A thumb lever is needed on each side of a bone saw's handle, to switch between run and safe. Both sit on the ends of one cross shaft.

Datum: the shaft's axis, at the shaft's shoulder. Beyond the shoulder stands a knurled end, 5 mm across (5.08 mm over the knurl) and 2.8 mm long. The handle's surface is 0.2 mm below the shoulder. On run the lever points forward, where there is open room; on safe it has turned 35 degrees upward. A recess wall runs 11 mm above the axis, and its sloping part comes within 6 mm of the axis above and behind. Below, the wall is 7.7 mm away. Outward, stay within 8 mm of the shoulder.

A detent in the shaft resists with about 0.07 N m. Users wear wet gloves. Washing and 137 °C steam follow each operation, so avoid crevices. We need 3,000 a year, two per saw.

With an outline that is symmetrical about its length, one lever serves both sides, so all 3,000 are the same piece. I mill it from 303 stainless, tumble and passivate it; that is too few to pay for a mould.

The outline is a teardrop. An 8.6 mm hub leaves 1.7 mm to the nearest recess wall. The tip is 4.6 mm across, centred 12.5 mm from the axis. Turned up 35 degrees, it reaches 12.5 x sin 35° + 2.3 = 9.5 mm, under the 11 mm wall. At the tip's centre, the detent takes 0.07 / 0.0125 = 5.6 N of thumb force.

The lever is 4 mm thick. A blind 5 mm hole, 3 mm deep, presses onto the knurl and leaves a closed outer face, with no screw in it. The 0.2 mm gap behind the lever must be rinsed. The outer edges are rounded to 2 mm for gloves.

The model, in CadQuery:

```python
"""Mode lever."""

import math
import cadquery as cq

LEVER_HUB = 8.6
LEVER_TIP = 4.6
LEVER_ARM = 12.5
LEVER_T = 4
LEVER_R = 2
SPIGOT_D = 5
SPIGOT_L = 2.8


def teardrop(big, small, length):
    """A circle at the origin and a smaller one along x, joined by their tangents."""
    slope = math.asin((big - small) / 2 / length)
    flank = cq.Vector(math.sin(slope), math.cos(slope))
    root, tip = flank * (big / 2), cq.Vector(length, 0) + flank * (small / 2)
    return (
        cq.Workplane("XY")
        .moveTo(root.x, root.y)
        .lineTo(tip.x, tip.y)
        .threePointArc((length + small / 2, 0), (tip.x, -tip.y))
        .lineTo(root.x, -root.y)
        .threePointArc((-big / 2, 0), (root.x, root.y))
        .close()
    )


plan = teardrop(LEVER_HUB, LEVER_TIP, LEVER_ARM)
lever = plan.extrude(LEVER_T).faces(">Z").edges().fillet(LEVER_R)
spigot = cq.Workplane("XY").circle(SPIGOT_D / 2).extrude(SPIGOT_L + 0.2)

result = lever.cut(spigot)
```
